On each side of an amphibious toy, a swinging arm carries two driven wheels; this part is its backbone, joining gear case, motor, wheels and pivots, and 100,000 are needed a year. Measured from the axle line at the arm's middle, and outboard from the gear case's joint, it holds 3 mm axles 69 mm to either side, in bronze bushes 6 mm across and 4 mm long that end 20 mm out; 2 mm gear pins at 6.5 and −6.6 mm along, both 13.4 mm up; a 24.2 mm motor 2 mm up, its face 10.1 mm out, with a lip seal of 4.4 mm seat on its shaft; and, with an outer cover, 6 mm hexagon pivots 46.5 mm up and 14.5 mm out, entering at 27.8 mm to either side. The case's four 5 mm posts stand at ±23 and ±46 mm; idler gears turn on them and on a shorter post at the middle, and the frame keeps these gears on. Each wheel bears 6.3 N, the rear pivot turns the arm with up to 1 N m, and the gears may run wet while the motor stays dry. A lever on that pivot's hexagon, 12.8 mm thick, lies 20.1 to 25.6 mm from the arm's middle, reaches 13 mm down from the pivot's axis and bears on both frame and cover. The same frame serves the left and the right arm, so either of its ends may be the rear.

Bushes, pins, posts and motor must keep their distances for the gears to mesh, so one ABS moulding holds them all. Ribs and bosses come at no extra operation.

The outer side of the gear pod has 1.6 mm walls, and a flank panel rises from it to the pivots. There the knuckle is split through the pivot axis. Frame and cover each form half of the hexagon sockets, so the mould needs no long side cores.

Each axle boss reaches 12 mm out from the pod, which puts the bush close under the wheel. The four posts of the gear case enter 5.08 mm sockets and so locate the frame; screws through them clamp it. Tongues at both ends fit between cheeks on the case.

The motor sits on a round floor with a 6.28 mm hole for its boss and four keys on its flats, so that it can't twist. A land around it takes a gasket, and behind the boss lies the seat of the shaft's seal. Two 2 mm holes drain water from around this chamber into the pod.

The model, in FreeCAD:

```python
"""Arm frame.

x runs along the arm from its middle, y is up and z points outboard. The axle line
lies at y = 28.5 and the gear case's joint at z = 78.5. The letters X, Y and Z that end
the constants' names follow the vehicle instead: outboard, along it and up.
"""

import FreeCAD as App
import Part
from FreeCAD import Vector
from math import acos, atan2, cos, degrees, hypot, radians, sin, tan

WALL, THIN = 2.0, 1.6  # flank panel; gear pod
DRAFT, RIB_DRAFT = 1.0, 0.6
SMALL_PILOT = 1.75
SMALL_CLEAR = 2.5
PIN_SEAT = 2.05
LEAD_IN = 0.4  # the chamfer at the mouth of a bore
GLAND_D = 4.4
GLAND_L = 1.5
GLAND_HOLE = 3.2
M = 0.5
Z_PINION, Z_WHEEL = 10, 42  # two such stages and the output stage, 64.7 to 1
TRAIN_M = 0.7
Z_OUTPUT = 9
Z_TRAIN = 33
TRAIN_PITCH = 23
SHIFT, OUTPUT_SHIFT, TRAIN_SHIFT = 0.3, 0.35, (TRAIN_PITCH / TRAIN_M - Z_TRAIN) / 2  # profile shifts
MOTOR_260 = dict(flats=18.3, boss=6.2, boss_h=1.6)
TYRE_R = 28.5
AXLE_Z, AXLE_Y = TYRE_R, 3 * TRAIN_PITCH
AXLE_D = 3
PIVOT_X = 93
PIVOT_Z = 75
KNUCKLE_R = 8.5
PANEL_HALF, PANEL_FOOT = 27.8, 14.5
POD_SPLIT = 78.5
POD_OUT = 86.5
POD_R = 15.4
POD_HUMP = (20, 55)
MOTOR_Z = 30.5
MOTOR_FACE = 88.6
CHAMBER_R = 12.55
CHAMBER_LAND = 87.4
ARM_SEAM = [(POD_OUT, -10), (POD_OUT, 58), (PIVOT_X, 65), (PIVOT_X, 110)]  # frame against cover
COVER_SCREWS = [(s * x, y, z) for x, y, z in ((20.5, 21, POD_OUT), (24, 48, POD_OUT), (14.5, 62.5, 88)) for s in (1, -1)]  # z is the joint face
POSTS = [k * TRAIN_PITCH for k in (-2, -1, 1, 2)]
POST_D, POST_TOP, IDLER_TOP, BUSH_END, BUSH_L = 5, 80.4, 79, 98.5, 4
PIVOT_HEX = 6
SPIGOT_END = 19
LEVER_Y = 20.1
LEVER_FOOT = 13
SIDES = (1, -1)


def slope(height, draft=DRAFT):
    return abs(height) * tan(radians(draft))


def polygon(points):
    return Part.makePolygon([*points, points[0]])


def pad(wire0, wire1):
    """The solid between two outlines of lines and arcs, with flat and conical sides."""
    faces = [Part.Face(wire0), Part.Face(wire1)]
    for e0, e1 in zip(wire0.Edges, wire1.Edges):
        a0, b0 = e0.valueAt(e0.FirstParameter), e0.valueAt(e0.LastParameter)
        a1, b1 = e1.valueAt(e1.FirstParameter), e1.valueAt(e1.LastParameter)
        if isinstance(e0.Curve, Part.Circle):
            sweep = degrees(e0.LastParameter - e0.FirstParameter)
            faces.append(Part.makeLine(a0, a1).revolve(e0.Curve.Center, Vector(0, 0, 1), sweep))
        else:
            faces.append(Part.Face(polygon([a0, b0, b1, a1])))
    return Part.makeSolid(Part.makeShell(faces))


def rounded(points, r, z, start=0):
    """Equal arcs about the points, counterclockwise, joined by lines."""
    sweep = 360 / len(points)
    arcs = [Part.makeCircle(r, Vector(x, y, z), Vector(0, 0, 1), start + i * sweep, start + (i + 1) * sweep)
            for i, (x, y) in enumerate(points)]
    edges = []
    for arc, following in zip(arcs, arcs[1:] + arcs[:1]):
        edges += [arc, Part.makeLine(arc.valueAt(arc.LastParameter), following.valueAt(following.FirstParameter))]
    return Part.Wire(edges)


def oblong(x0, x1, y0, y1, z, r=0):
    if r:
        return rounded([(x1 - r, y1 - r), (x0 + r, y1 - r), (x0 + r, y0 + r), (x1 - r, y0 + r)], r, z)
    return polygon([Vector(x1, y1, z), Vector(x0, y1, z), Vector(x0, y0, z), Vector(x1, y0, z)])


def block(x0, x1, y0, y1, z0, z1, r=0, draft=DRAFT):
    """A box with these sizes at z0, narrowing toward z1."""
    g = slope(z1 - z0, draft)
    return pad(oblong(x0, x1, y0, y1, z0, r), oblong(x0 + g, x1 - g, y0 + g, y1 - g, z1, r and r - g))


def brick(x0, x1, y0, y1, z0, z1):
    return Part.makeBox(abs(x1 - x0), abs(y1 - y0), abs(z1 - z0), Vector(min(x0, x1), min(y0, y1), min(z0, z1)))


def rib(x0, x1, y0, y1, root, tip):
    """A rib with these sizes at its tip, thickening toward its root."""
    g = slope(tip - root, RIB_DRAFT)
    return block(x0 - g, x1 + g, y0 - g, y1 + g, root, tip, 0, RIB_DRAFT)


def peg(x, y, d, z0, z1, draft=DRAFT):
    """A round of diameter d at z0, narrowing toward z1."""
    base, way, high = Vector(x, y, z0), Vector(0, 0, 1 if z1 > z0 else -1), abs(z1 - z0)
    if draft:
        return Part.makeCone(d / 2, d / 2 - slope(high, draft), high, base, way)
    return Part.makeCylinder(d / 2, high, base, way)


def boss(x, y, d, root, tip):
    """A boss of diameter d at its tip, thickening toward its root."""
    return peg(x, y, d + 2 * slope(tip - root, RIB_DRAFT), root, tip, RIB_DRAFT)


def pin(x, y, d, z0, z1):
    return peg(x, y, d, z0, z1, 0)


def pilot(x, y, d, mouth, end):
    """A cored hole that has the diameter d a little way in."""
    return peg(x, y, d + 0.06, mouth, end, RIB_DRAFT)


def lead_in(x, y, d, mouth, way, size=LEAD_IN):
    """The chamfer of a hole of diameter d that runs from its mouth up (way 1) or down."""
    return peg(x, y, d + 2 * size + 0.2, mouth - way * 0.1, mouth + way * (size + 0.1), 45)


def half_hexagon(flats, z):
    """The lower three sides of a hexagon, the outer two drawn on past its middle."""
    r, y = flats / 2 / cos(radians(30)), flats / 2
    return polygon([Vector(r / 2, -y, z), Vector(1.5 * r, y, z), Vector(-1.5 * r, y, z), Vector(-r / 2, -y, z)])


def turned(points):
    """(radius, z) points revolved about z."""
    face = Part.Face(polygon([Vector(r, 0, z) for r, z in points]))
    return face.revolve(Vector(0, 0, 0), Vector(0, 0, 1), 360)


def both(solids):
    """The solids and their mirror images."""
    return [*solids, *(s.mirror(Vector(0, 0, 0), Vector(1, 0, 0)) for s in solids)]


def polar(r, angle, at=(0, 0)):
    return at[0] + r * cos(radians(angle)), at[1] + r * sin(radians(angle))


def apex(a, ra, b, rb):
    """The point ra from a and rb from b, to the left of the line from a to b."""
    d = hypot(b[0] - a[0], b[1] - a[1])
    return polar(ra, degrees(atan2(b[1] - a[1], b[0] - a[0]) + acos((ra * ra + d * d - rb * rb) / (2 * ra * d))), a)


def centres(pinion, wheel):
    return M * ((pinion + wheel) / 2 + SHIFT)


OUTPUT_CENTRES = TRAIN_M * ((Z_OUTPUT + Z_TRAIN) / 2 + OUTPUT_SHIFT + TRAIN_SHIFT)
SECOND_AT = polar(OUTPUT_CENTRES, 64, (0, AXLE_Z))  # output gear and compound gear in an arm
FIRST_AT = apex((0, MOTOR_Z), centres(Z_PINION, Z_WHEEL), SECOND_AT, centres(Z_PINION, Z_WHEEL))


def pod(z0, z1, wall=0.0):
    """The gear pod's outline at z0, narrowing toward z1."""
    ends, r = [(AXLE_Y, AXLE_Z), (-AXLE_Y, AXLE_Z)], POD_R - wall
    beam = pad(rounded(ends, r, z0, -90), rounded(ends, r - slope(z1 - z0), z1, -90))
    half, top = POD_HUMP
    return [beam, block(wall - half, half - wall, AXLE_Z - 8, top - wall, z0, z1, 12 - wall)]


def arm_ends(z1, wall=0.0):
    """The foot and the ends of the flank panel, narrowing from the seam toward z1."""
    return block(wall - PANEL_HALF, PANEL_HALF - wall, PANEL_FOOT + wall, 95, PIVOT_X + 1, z1)


def panel(z1, wall=0.0):
    """The flank panel with its knuckle."""
    r = KNUCKLE_R - wall
    corners = [Vector(-40, y, z) for y, z in ((PIVOT_Z, PIVOT_X - r), (0, PIVOT_X - r), (0, PIVOT_X + r), (PIVOT_Z, PIVOT_X + r))]
    knuckle = Part.Arc(corners[3], Vector(-40, PIVOT_Z + r, PIVOT_X), corners[0]).toShape()
    profile = Part.Wire([*Part.makePolygon(corners).Edges, knuckle])
    return Part.Face(profile).extrude(Vector(80, 0, 0)).common(arm_ends(z1, wall))


def cover_side():
    profile = polygon([Vector(-110, y, z) for z, y in [*ARM_SEAM, (140, 110), (140, -10)]])
    return Part.Face(profile).extrude(Vector(220, 0, 0))


def knuckle_ends(root):
    """Bulkheads that back the knuckle's ends, and the hexagon sockets for the pivots."""
    backs = both([rib(LEVER_Y - 1.8, LEVER_Y - 0.2, PIVOT_Z - 7, 90, root, PIVOT_X)])
    # x, y and z turn into y, z and x
    axis = App.Placement(Vector(0, PIVOT_Z, PIVOT_X), App.Rotation(Vector(1, 1, 1), 120)).toMatrix()
    # the cone's seam is turned away from the joint face
    mouth = lead_in(0, 0, PIVOT_HEX + 0.5, PANEL_HALF, -1).rotated(Vector(0, 0, 0), Vector(0, 0, 1), -90)
    sockets = [s.transformed(axis) for s in (pivot_socket(PANEL_HALF + 1, SPIGOT_END - 2), mouth)]
    return backs, sockets + [s.rotated(Vector(0, PIVOT_Z, 0), Vector(0, 0, 1), 180) for s in sockets]


def pivot_socket(z0, z1):
    """It follows the taper of a pivot's hexagon, 0.06 clear."""
    flats = PIVOT_HEX + 0.06 + 2 * (z0 - PANEL_HALF - 0.1) * tan(radians(RIB_DRAFT))
    return pad(half_hexagon(flats, z0), half_hexagon(flats - 2 * slope(z1 - z0, RIB_DRAFT), z1))


def join(shape, solids):
    return shape.multiFuse(solids).removeSplitter()


def remove(shape, solids):
    return shape.cut(solids).removeSplitter()


def make_arm_frame():
    inner = POD_OUT - THIN
    backs, sockets = knuckle_ends(inner)
    frame = panel(80).cut(cover_side())
    frame = remove(frame, [panel(80, WALL).common(brick(-40, 40, 58, 90, POD_OUT, 100)).cut(backs)])
    frame = join(frame, pod(POD_OUT, POD_SPLIT, -slope(POD_OUT - POD_SPLIT)))
    frame = remove(frame, pod(POD_SPLIT - 0.01, inner, THIN))
    # clasp tongues
    frame = join(frame, both([block(AXLE_Y + POD_R - 1.2, AXLE_Y + POD_R + 1.5, AXLE_Z - 3.3, AXLE_Z + 3.3, POD_OUT, POD_SPLIT),
                              block(AXLE_Y + POD_R + 0.1, AXLE_Y + POD_R + 1.3, AXLE_Z - 1.8, AXLE_Z + 1.8, POD_SPLIT, POD_SPLIT - 3)]))
    # axle bosses, sockets for the pod's posts, a keeper for the middle idler, and ledges for the pivot lever
    frame = join(frame, [boss(s * AXLE_Y, AXLE_Z, 9, POD_OUT, BUSH_END) for s in SIDES] + [boss(x, AXLE_Z, 7.6, inner, IDLER_TOP + 0.1) for x in POSTS])
    frame = join(frame, [rib(-4, 4, AXLE_Z - 9.6, AXLE_Z - 8.4, inner, IDLER_TOP + 0.1),
                         *both([rib(LEVER_Y + 1, PANEL_HALF - 1, PIVOT_Z - LEVER_FOOT - 1.5, PIVOT_Z - LEVER_FOOT - 0.15, POD_OUT - 1, POD_OUT + 1.4)])])
    # the floor of the motor's chamber: a land for the gasket, a rim inside it, keys on the motor's flats, and the shaft's gland
    gland, flat = MOTOR_FACE - MOTOR_260["boss_h"] - 0.1, MOTOR_260["flats"] / 2 + 0.1
    floor = turned([(0, POD_OUT), (CHAMBER_R + THIN, POD_OUT), (CHAMBER_R + THIN, CHAMBER_LAND), (CHAMBER_R - 0.1, CHAMBER_LAND), (CHAMBER_R - 0.2, MOTOR_FACE),
                    (10.6, MOTOR_FACE), (10.5, CHAMBER_LAND), (4.8, CHAMBER_LAND), (4.7, MOTOR_FACE), (0, MOTOR_FACE)])
    frame = join(frame, [floor.translated(Vector(0, MOTOR_Z, 0))])
    frame = join(frame, both([brick(2.8, 5.6, MOTOR_Z + s * flat, MOTOR_Z + s * (flat + 1.3), CHAMBER_LAND, MOTOR_FACE + 2.5) for s in SIDES]))
    frame = remove(frame, [pin(0, MOTOR_Z, MOTOR_260["boss"] + 0.08, gland, 95), lead_in(0, MOTOR_Z, MOTOR_260["boss"] + 0.08, MOTOR_FACE, -1, 0.3),
                           pin(0, MOTOR_Z, GLAND_D, gland - GLAND_L + 0.1, 95), pin(0, MOTOR_Z, GLAND_HOLE, 83, 95), lead_in(0, MOTOR_Z, GLAND_D, gland, -1, 0.2)])
    # bores
    frame = remove(frame, [p for x in (AXLE_Y, -AXLE_Y) for p in (boss(x, AXLE_Z, AXLE_D + 0.5, 100, 80), lead_in(x, AXLE_Z, AXLE_D + 0.6, inner, 1, 0.6),
                                                                  pin(x, AXLE_Z, 5.92, BUSH_END - BUSH_L, 100), lead_in(x, AXLE_Z, 5.92, BUSH_END, -1))])
    frame = remove(frame, [p for at in (FIRST_AT, SECOND_AT) for p in (pin(*at, PIN_SEAT, 78, POD_OUT), lead_in(*at, PIN_SEAT, inner, 1, 0.3))])
    frame = remove(frame, [p for x in POSTS for p in (pilot(x, AXLE_Z, SMALL_PILOT, POST_TOP - 0.1, 88), pin(x, AXLE_Z, POST_D + 0.08, IDLER_TOP, POST_TOP),
                                                      lead_in(x, AXLE_Z, POST_D + 0.08, IDLER_TOP + 0.1, 1, 0.3))])
    frame = join(frame, [boss(x, y, 7, POD_OUT - 1, z) for x, y, z in COVER_SCREWS if z > POD_OUT])
    frame = remove(frame, [p for x, y, z in COVER_SCREWS for p in (pin(x, y, SMALL_CLEAR, 83, 90), pin(x, y, 4.6, 83, z - THIN))])
    for socket in sockets:
        frame = remove(frame, [socket])
    return remove(frame, both([pin(12.5, 18, 2, inner - 1, POD_OUT + 1)]))  # the room round the chamber drains into the pod


result = make_arm_frame()
Part.show(result)
```
